On top of a tap's water column, one piece joins the pipe to a spray hose and is the post for the spring that holds the hose up. Heights are from the pipe's end face. The pipe has an M18x1 port, threaded down to 17.5 mm, with an 18.4 mm sealing bore, 3.1 mm deep. A holder collar with a 21.7 mm bore is slid over the piece from above, stands on the pipe from 0 to 36 mm, and is locked by a cup-point screw at 18 mm. The spring, 21.5 ± 0.3 mm inside, slides on last and stands upright from 28 mm. The hose has a G3/8 male end, sealed by a flat washer 15 mm across. Below the washer go two check valve inserts, each 10 mm in diameter and 12 mm long. The screw passes about 4 N·m; the water is at 500 kPa and 80 °C. Build 3,000 a year.

Everything slides on from above, so the diameters may only step down going up. The lower part is 21.5 mm, for the collar. At 28 mm it drops to 21.1 mm, which the tightest spring, at 21.2 mm, still passes. The post ends at 78 mm with a chamfer to lead the coils on.

Inside, from the top, come a 14 mm deep G3/8 port with a flat floor for the washer, then a 10 mm bore 24.5 mm deep for the two inserts. An 8 mm bore carries on down and leaves a ledge under them. The wall outside the hose thread is still 2.2 mm.

A hexagon would block the collar and the spring. Two flats 19 mm apart, at 52 to 60 mm, take a spanner before the spring goes on. At the foot, the M18x1 stud's relief holds an O-ring. The piece is turned in CW617N brass, the flats are milled, and it is chromed.

The model, in FreeCAD:

```python
"""Connector. Z = 0 is the top of the holder collar, 36 mm above the pipe's end face."""

import math
import FreeCAD as App
import Part
from FreeCAD import Vector

G38_D, G38_CORE = 16.662, 15.25  # G3/8, ISO 228: the hose's end, on a flat washer
M18_D, M18_NECK, M18_RELIEF = 18, 16, 3.1
M18_LEAD = 0.7
LEAD, LEAD_ANGLE = 0.9, 30  # chamfer on top of the post; the land above the O-ring is also LEAD long
SLOPE = math.tan(math.radians(LEAD_ANGLE))
FLARE = 2 * LEAD * SLOPE
EDGE = 0.3  # broken edges
CHECK_L = 12
RISER_STUD = 16
HOLDER_H = 36
WIRE, COIL_R = 5, 13.25
CONNECTOR_D, POST_D = 21.5, 2 * COIL_R - WIRE - 0.4  # the spring's foot slides on the connector's post, even if wound 0.3 small
FOOT_SINK = 8
CONNECTOR_H, CONNECTOR_BORE, HOSE_THREAD, HOSE_SEAT, CHECK_D = 42, 8, 11, 14, 10
SPANNER_AF, FLATS_L, CONNECTOR_FLATS = 19, 8, 16  # spanner flats: width across them, length and where they start
CHECK_FLOOR = CONNECTOR_H - HOSE_SEAT - 2 * CHECK_L - 0.5

STUD_END = -HOLDER_H - RISER_STUD

# (diameter, height) from the stud's tip up to the top of the post
profile = [
    (0, STUD_END),
    (M18_D - 2 * M18_LEAD, STUD_END),
    (M18_D, STUD_END + M18_LEAD),
    (M18_D, -HOLDER_H - M18_RELIEF),
    (M18_NECK, -HOLDER_H - M18_RELIEF),
    (M18_NECK, -HOLDER_H - LEAD),
    (M18_D, -HOLDER_H - LEAD),
    (M18_D, -HOLDER_H),
    (CONNECTOR_D, -HOLDER_H),
    (CONNECTOR_D, -FOOT_SINK - EDGE),
    (POST_D, -FOOT_SINK),
    (POST_D, CONNECTOR_H - LEAD),
    (POST_D - FLARE, CONNECTOR_H),
    (0, CONNECTOR_H),
]
points = [Vector(d / 2, 0, z) for d, z in profile]
body = Part.Face(Part.makePolygon(points + points[:1])).revolve(
    Vector(0, 0, 0), Vector(0, 0, 1), 360
)

# hose thread, its seat, the check valves' bore and the through bore
for d, depth in [
    (G38_D, HOSE_THREAD),
    (G38_CORE, HOSE_SEAT),
    (CHECK_D, CONNECTOR_H - CHECK_FLOOR),
    (CONNECTOR_BORE, CONNECTOR_H - STUD_END),
]:
    body = body.cut(Part.makeCylinder(d / 2, depth, Vector(0, 0, CONNECTOR_H - depth)))

# spanner flats
for x in (-1.5 * SPANNER_AF, 0.5 * SPANNER_AF):
    body = body.cut(
        Part.makeBox(
            SPANNER_AF, SPANNER_AF, FLATS_L, Vector(x, -SPANNER_AF / 2, CONNECTOR_FLATS)
        )
    )

result = body
Part.show(result)
```
